Bottom half of a 92 g toy quadcopter's body. Datum: floor, midway between the rotors, nose to +y; mm.
- Upper half meets it at z = 34, with a 3.35 spigot 38 along each arm.
- Arms aim at rotor axes (±63, ±61.5). Each takes a pod's tongue: side walls down to z = 31.5, plate underside at z = 33.2, a 2.0 dowel 58.3 along and a 3.35 spigot at 64.
- Lamp caps, 5.2 across, shine down 50 along each arm; motor leads run past them.
- Cell 25 x 42 x 7.5, taken out downward by hand; its mated connector, 14 x 6.4 x 4.5, stows beside it.
- Battery door: 1.5 knurled hinge pin at y = 19, z = 22; latch 9 wide at y = -40.
- Circuit board underside at z = 38, holes at (±13, -7) and (±12, -40).
- Camera case against the belly at z = 24, screws at (±15.7, 24.6).
- Landing: 5 N upward at one rotor axis.
- 50,000 a year; two mould slides at most.

Nearly everything hangs on this piece, so it should come out of one mould with its seats in place. I choose injection-moulded PP with 1 mm walls: light, and tough in a crash.

It parts at the z = 34 seam. The bay is 26 x 42.6 mm and 8.3 mm high, which leaves the cell about 0.5 mm at each side and 0.3 mm at each end. A pocket 7 mm deep behind it stows the connector across the body. Three windows in the bay's roof vent the cell.

Each arm is an open trough. Two ribs across it, 8.2 mm between centres, carry the tongue's walls; in a landing the tongue's inner end presses down on the inner one. The dowel presses into a 1.92 mm hole. Collars of 5.12 mm grip the lamp caps, and slotted ribs guide the motor leads.

Four posts rise past the seam to the board. Only the hinge lugs' 1.485 mm holes lie across the mould's opening, and they use the two slides.

The part in CadQuery (millimetres):

```python
"""Lower frame, drawn where it sits in the craft: z = 0 is the floor, and the nose points to +y"""

import math
import cadquery as cq

AXIS_X, AXIS_Y = 63, 61.5
REACH = math.hypot(AXIS_X, AXIS_Y)
STATIONS = {"front left": (-1, 1), "front right": (1, 1), "rear right": (1, -1), "rear left": (-1, -1)}
BELLY, KEEL, CHINE, SEAM, DECK = 24, 29, 31.5, 34, 44
WALL = 1.0
DRAFT, PLAY, LEAD_IN = 0.75, 0.15, 0.3
GRIP, LIGHT_GRIP = 0.08, 0.015  # interference of a press fit in plastic, and of one that a knurl or a spring contact backs up
OVERRUN = 2  # a skin runs this far past its parting before it is trimmed
SCREW_D = 1.7
PILOT_D, CLEAR_D, BOSS_D, WELL_D, SPIGOT_L = 1.35, 1.9, 3.5, 3.6, 0.8
WAIST = [(20.3, -45), (23.2, -36), (24.4, -25), (23.6, -13), (22.4, -4), (22.3, 4), (23.2, 14), (23.2, 22), (21.9, 29), (18.8, 34.5), (10.4, 41), (0, 45.5)]
TAIL_Y = WAIST[0][1]
TAIL_CORNER_R = 3
BELLY_PROFILE = [(0, SEAM + OVERRUN), (0.5, 32), (2.0, 28), (5.2, BELLY)]  # (tuck, z)
END_TUCK = 0.6  # the share of that tuck at nose and tail
ARM_ROWS = [(20, 9.2, 9), (32, 8.5, 8.3), (44, 7.8, 0), (73, 6.1, 0)]
ARM_LEAN, KEEL_SHARE = 0.15, 0.58  # the keel's share of the arm's width
LOWER_ARM_END = 70
ROOT_SCREW, TIP_SCREW, LAMP_AT, CLIP_AT = 38, 64, 50, 55  # along the arm
DOWEL_AT = 58.3
TONGUE_REST = 66.5
WELL_TOP = 33.2
WELLS = [(along, top - SPIGOT_L - WALL, top) for along, top in ((ROOT_SCREW, SEAM), (TIP_SCREW, WELL_TOP))]  # (along, the screw's seat, top)
LEAD_SIDE = 3
CLIP_TOP = 37
CLIP_SLOT = 2
POD_R, POD_END_R, POD_SPAN, POD_FLANK_R = 13, 7, 13.5, 25
PLATE_Z, SKIRT_Z = WELL_TOP, 31.5  # the plate's underside and the skirt's rim
DOWEL_D = 2
BAY_W, BAY_FRONT, BAY_REAR, BAY_ROOF = 26, 16.8, -25.8, 32.3
BAY_VENTS, BAY_VENT = (8, -4.5, -17), (19, 9.5)
POCKET_D, POCKET_TOP, POCKET_WALL_W, POCKET_RIB, POCKET_LEDGES = 7, 31, 18, 1.1, (-2.5, 3.5)  # behind the bay, it stows the mated plug and socket and their leads
POCKET_Y, POCKET_REAR = BAY_REAR - WALL - POCKET_D / 2, BAY_REAR - WALL - POCKET_D
CELL_LEAD_X = -9.2
BAY_MOUTH_W = 5.4
HINGE_Y, HINGE_Z, KNUCKLE_R, KNUCKLE_W, LUG_X = 19, 22, 1.9, 3, 9
PIN_D = 1.5
DOOR_TOP = 23.95
LATCH_W = 9
CATCH_Y = -40.2
CATCH_W = LATCH_W + 1
CAMERA_SCREWS = [(-15.7, 24.6), (15.7, 24.6)]
CAMERA_BOSS_TOP = 29.2
CAMERA_HOLE = (6, 3.6)
CAMERA_HOLE_Y = 30
LENS_D = 5.2
LENS_SEAT = 31.5
BOARD_Z = 38
BOARD_SCREWS = [(-13, -7), (13, -7), (-12, -40), (12, -40)]
BATTERY_SOCKET = (6.4, 7, 4.5)
BATTERY_PLUG_OUT = 7


def slope(degrees):
    return math.tan(math.radians(degrees))


def polar(radius, degrees, centre=(0, 0)):
    return (centre[0] + radius * math.cos(math.radians(degrees)), centre[1] + radius * math.sin(math.radians(degrees)))


def inset(points, depth):
    """The corners of an anticlockwise outline, moved inward by depth."""
    corners, moved = [cq.Vector(*p) for p in points], []
    for before, corner, after in zip(corners[-1:] + corners[:-1], corners, corners[1:] + corners[:1]):
        a, b = (cq.Vector(-way.y, way.x).normalized() for way in (corner - before, after - corner))
        shifted = corner + (a + b) * (depth / (1 + a.dot(b)))
        moved.append((shifted.x, shifted.y))
    return moved


def both_sides(half):
    """An anticlockwise outline from its right half."""
    return [*half, *((-x, y) for x, y in reversed(half) if x)]


def turned(profile):
    """A solid of revolution about z, from corners (radius, z)."""
    return cq.Workplane("XZ").polyline(profile).close().revolve(360, (0, 0, 0), (0, 1, 0))


def post(d, root, tip):
    """A boss or core pin that is d across at its tip, with draft toward its root."""
    return turned([(0, root), (d / 2 + abs(tip - root) * slope(DRAFT), root), (d / 2, tip), (0, tip)])


def bore(d, mouth, end):
    """A straight hole with a lead-in at its mouth."""
    way = math.copysign(LEAD_IN, end - mouth)
    return turned([(0, mouth), (d / 2 + LEAD_IN * 0.7, mouth), (d / 2, mouth + way), (d / 2, end), (0, end)])


def pilot(mouth, end):
    """The cored hole for a self-tapping screw, with a lead-in."""
    way, taper = math.copysign(LEAD_IN, end - mouth), abs(end - mouth) * slope(DRAFT) / 2
    return turned([(0, mouth), (SCREW_D / 2 + 0.05, mouth), (PILOT_D / 2 + taper, mouth + way), (PILOT_D / 2 - taper, end), (0, end)])


def pad(width, length, root, tip, x=0, y=0):
    """A rib or pocket that is width by length at its tip, with draft toward its root."""
    spread = 2 * abs(tip - root) * slope(DRAFT)
    return (
        cq.Workplane("XY", origin=(x, y, root))
        .rect(width + spread, length + spread)
        .workplane(offset=tip - root)
        .rect(width, length)
        .loft(ruled=True)
    )


def arm_place(side, end):
    """From the middle of the craft, +x along that arm."""
    return cq.Location((0, 0, 0), (0, 0, 1), math.degrees(math.atan2(end * AXIS_Y, side * AXIS_X)))


ARMS = [arm_place(side, end) for side, end in STATIONS.values()]


def on_arms(along):
    return [arm * cq.Location((along, 0, 0)) for arm in ARMS]


PODS = on_arms(REACH)


def placed(tool, places):
    """A copy of the tool at each place."""
    return cq.Workplane("XY").newObject([tool.val().moved(place) for place in places])


def pod_outline(z, depth):
    """Two circles, POD_SPAN apart, joined by tangent arcs."""
    radius, end_radius, flank_radius = POD_R - depth, POD_END_R - depth, POD_FLANK_R - depth
    x = ((flank_radius - end_radius) ** 2 - (flank_radius - radius) ** 2 - POD_SPAN**2) / (2 * POD_SPAN)
    y = math.sqrt((flank_radius - radius) ** 2 - x * x)
    start, stop = math.degrees(math.atan2(y, -x)), math.degrees(math.atan2(y, -POD_SPAN - x))
    a, b, c = (polar(flank_radius, angle, (x, -y)) for angle in (start, (start + stop) / 2, stop))
    return (
        cq.Workplane("XY", origin=(0, 0, z))
        .moveTo(a[0], -a[1])
        .threePointArc((radius, 0), a)
        .threePointArc(b, c)
        .threePointArc((-POD_SPAN - end_radius, 0), (c[0], -c[1]))
        .threePointArc((b[0], -b[1]), (a[0], -a[1]))
        .close()
        .val()
    )


def waist(z, tuck, depth):
    """The body's outline, drawn in by tuck (at nose and tail by a share of it), at depth under the skin."""
    half_width = max(x for x, _ in WAIST)
    drawn_in = [(x * (1 - tuck / half_width), y * (1 + END_TUCK * tuck / TAIL_Y)) for x, y in WAIST]
    side = inset(both_sides(drawn_in), depth)[:len(WAIST)]
    right, left = (cq.Edge.makeSpline([cq.Vector(way * x, y, z) for x, y in side]) for way in (1, -1))

    # the tail's corner arcs touch the flanks where their centre is one radius from the tail
    radius, tail_y = TAIL_CORNER_R - depth, side[0][1]
    low, high = 0.0, 0.2
    for _ in range(50):
        middle = (low + high) / 2
        if right.positionAt(middle).y + radius * right.tangentAt(middle).x < tail_y + radius:
            low = middle
        else:
            high = middle
    touch, corner_x = right.positionAt(high), right.positionAt(high).x - radius * right.tangentAt(high).y
    start, stop = right.paramAt(high), right._geomAdaptor().LastParameter()
    right_corner, left_corner = (
        cq.Edge.makeTangentArc(cq.Vector(way * corner_x, tail_y, z), cq.Vector(way, 0, 0), cq.Vector(way * touch.x, touch.y, z))
        for way in (1, -1)
    )
    tail = cq.Edge.makeLine(cq.Vector(-corner_x, tail_y, z), cq.Vector(corner_x, tail_y, z))
    return cq.Wire.assembleEdges([right.trim(start, stop), left.trim(start, stop), left_corner, tail, right_corner])


def arm_skin(side, end, depth):
    """The trough of one arm, at depth under the skin."""
    sections = []
    for along, half, flare in ARM_ROWS:
        left, right = (half + flare * (end > 0 and side == way) for way in (1, -1))
        corners = [(-half * KEEL_SHARE, KEEL), (half * KEEL_SHARE, KEEL), (left - ARM_LEAN / 2, CHINE), (left + ARM_LEAN / 2, SEAM + OVERRUN),
                   (-right - ARM_LEAN / 2, SEAM + OVERRUN), (ARM_LEAN / 2 - right, CHINE)]
        sections.append(cq.Wire.makePolygon([cq.Vector(along - depth / 3, y, z) for y, z in inset(corners, depth)], close=True))
    return cq.Solid.makeLoft(sections, True).moved(arm_place(side, end))


def lower_skin(depth):
    profile = [(-tuck, z) for tuck, z in BELLY_PROFILE]
    closed = [*profile[::-1], (-30, SEAM + OVERRUN), (-30, BELLY)]
    under = inset(closed, depth)[:len(profile)]
    body = cq.Solid.makeLoft([waist(z, -tuck, tuck - x) for (tuck, _), (x, z) in zip(closed, under)])
    arms = [arm_skin(side, end, depth) for side, end in STATIONS.values()]
    return cq.Workplane(obj=body).union(cq.Workplane("XY").newObject(arms))


def arm_end():
    """What is cut off an arm's end to take the pod; it widens away from the seam."""
    reach = DECK - SEAM
    pod = cq.Solid.makeLoft(
        [pod_outline(SEAM + reach, reach * slope(DRAFT) - PLAY), pod_outline(SEAM - reach, -reach * slope(DRAFT) - PLAY)], True
    )
    return cq.Workplane(obj=pod).union(pad(2 * (REACH - LOWER_ARM_END), 3 * POD_R, SEAM - reach, SEAM + 1))


def bay(grow):
    """The battery bay's pocket, grown by that much."""
    return pad(BAY_W + 2 * grow, BAY_FRONT - BAY_REAR + 2 * grow, BELLY, BAY_ROOF + grow, y=(BAY_FRONT + BAY_REAR) / 2)


def pocket():
    """The room behind the bay, as wide as the bay, so that a finger reaches both ends of the battery's plug and socket."""
    return pad(BAY_W, POCKET_D, BELLY, POCKET_TOP, y=POCKET_Y)


def pocket_ribs():
    """Ledges over the mated plug and socket, and stops at their ends; the leads pass between them."""
    top, length = DOOR_TOP + BATTERY_SOCKET[2] + PLAY, POCKET_RIB + WALL / 2
    front, rear = (POCKET_Y + way * (POCKET_D / 2 - POCKET_RIB + length / 2) for way in (1, -1))
    stops = (-BATTERY_SOCKET[1] - PLAY - WALL / 2, BATTERY_PLUG_OUT + PLAY + WALL / 2)
    return [*(pad(WALL, length, POCKET_TOP, top, x, y) for x in POCKET_LEDGES for y in (front, rear)),
            *(pad(WALL, length, POCKET_TOP, BELLY, x, y) for x, y in ((stops[0], rear), (stops[1], rear), (stops[1], front)))]


def bay_mouth():
    """A gap in the bay's rear wall, open downward, that the battery's lead is laid into."""
    return pad(BAY_MOUTH_W, 3 * WALL, BELLY, BAY_ROOF, CELL_LEAD_X, BAY_REAR)


keel_floor = KEEL + WALL
above_seam = cq.Workplane("XY", origin=(0, 0, SEAM)).box(4 * REACH, 4 * REACH, 2 * OVERRUN, centered=(True, True, False))
frame = lower_skin(0).cut(above_seam)

# hollow, but for two ribs across each arm that the walls of the pod's tongue stand on
rests = placed(pad(WALL, 2 * POD_R, KEEL, SKIRT_Z), on_arms(DOWEL_AT) + on_arms(TONGUE_REST))
frame = frame.cut(lower_skin(WALL).cut(rests))
frame = frame.cut(placed(arm_end(), PODS))

# battery bay with a vented roof, posts for the board, the catch for the latch and the pocket for the battery's plug
board_places = [cq.Location((x, y, 0)) for x, y in BOARD_SCREWS]
vents = (
    cq.Workplane("XY", origin=(0, 0, BAY_ROOF))
    .pushPoints([(0, y) for y in BAY_VENTS])
    .rect(*BAY_VENT)
    .extrude(WALL)
    .edges("|Z")
    .fillet(2)
)
catch = cq.Workplane("XY", origin=(0, CATCH_Y, BELLY)).box(CATCH_W, POCKET_REAR - CATCH_Y, WALL, centered=(True, False, False))
camera_hole = cq.Workplane("XY", origin=(0, CAMERA_HOLE_Y, BELLY)).rect(*CAMERA_HOLE).extrude(WALL).edges("|Z").fillet(1)
frame = (
    frame.union(bay(WALL))
    .union(placed(post(BOSS_D, BELLY + WALL / 2, BOARD_Z), board_places))
    .cut(placed(pilot(BOARD_Z, BAY_ROOF + WALL), board_places))
    .cut(vents)
    .cut(catch)
    .cut(camera_hole)
    .union(pad(POCKET_WALL_W, WALL, BELLY, POCKET_TOP, y=POCKET_REAR - WALL / 2))
    .cut(bay(0))
    .cut(pocket())
    .cut(bay_mouth())
)
for rib in pocket_ribs():
    frame = frame.union(rib)

# hinge lugs
for x in (LUG_X, -LUG_X - KNUCKLE_W):
    lug = (
        cq.Workplane("YZ", origin=(x, HINGE_Y, HINGE_Z))
        .moveTo(-KNUCKLE_R, BELLY - HINGE_Z)
        .lineTo(-KNUCKLE_R, 0)
        .threePointArc((0, -KNUCKLE_R), (KNUCKLE_R, 0))
        .lineTo(KNUCKLE_R, BELLY - HINGE_Z)
        .close()
        .moveTo(0, 0)
        .circle((PIN_D - LIGHT_GRIP) / 2)
        .extrude(KNUCKLE_W)
    )
    frame = frame.union(lug)

# bosses for the camera
camera_places = [cq.Location((x, y, 0)) for x, y in CAMERA_SCREWS]
frame = frame.union(placed(post(BOSS_D, BELLY + WALL / 2, CAMERA_BOSS_TOP), camera_places))
frame = frame.cut(placed(pilot(BELLY, CAMERA_BOSS_TOP), camera_places))

# screw wells, which take the spigots of the upper frame and of the pods, and sockets that grip the pods' dowels
for along, seat, top in WELLS:
    frame = frame.union(placed(post(WELL_D + 2 * WALL, keel_floor, top), on_arms(along)))
    for tool in (post(WELL_D, KEEL, seat), post(CLEAR_D, seat, top), bore(BOSS_D, top, top - SPIGOT_L)):
        frame = frame.cut(placed(tool, on_arms(along)))
frame = frame.union(placed(post(BOSS_D, keel_floor, PLATE_Z), on_arms(DOWEL_AT)))
frame = frame.cut(placed(bore(DOWEL_D - GRIP, PLATE_Z, keel_floor + LEAD_IN), on_arms(DOWEL_AT)))

# lens collars, and slotted ribs that guide the motor leads
frame = frame.union(placed(post(LENS_D + 2 * WALL, keel_floor, LENS_SEAT), on_arms(LAMP_AT)))
frame = frame.cut(placed(bore(LENS_D - GRIP, LENS_SEAT, KEEL), on_arms(LAMP_AT)))
frame = frame.union(placed(pad(WALL, 2 * (LEAD_SIDE + WALL) + CLIP_SLOT, keel_floor, CLIP_TOP), on_arms(CLIP_AT)))
for y in (-LEAD_SIDE, LEAD_SIDE):
    frame = frame.cut(placed(pad(3 * WALL, CLIP_SLOT, CLIP_TOP, SEAM, y=y), on_arms(CLIP_AT)))

result = frame
```
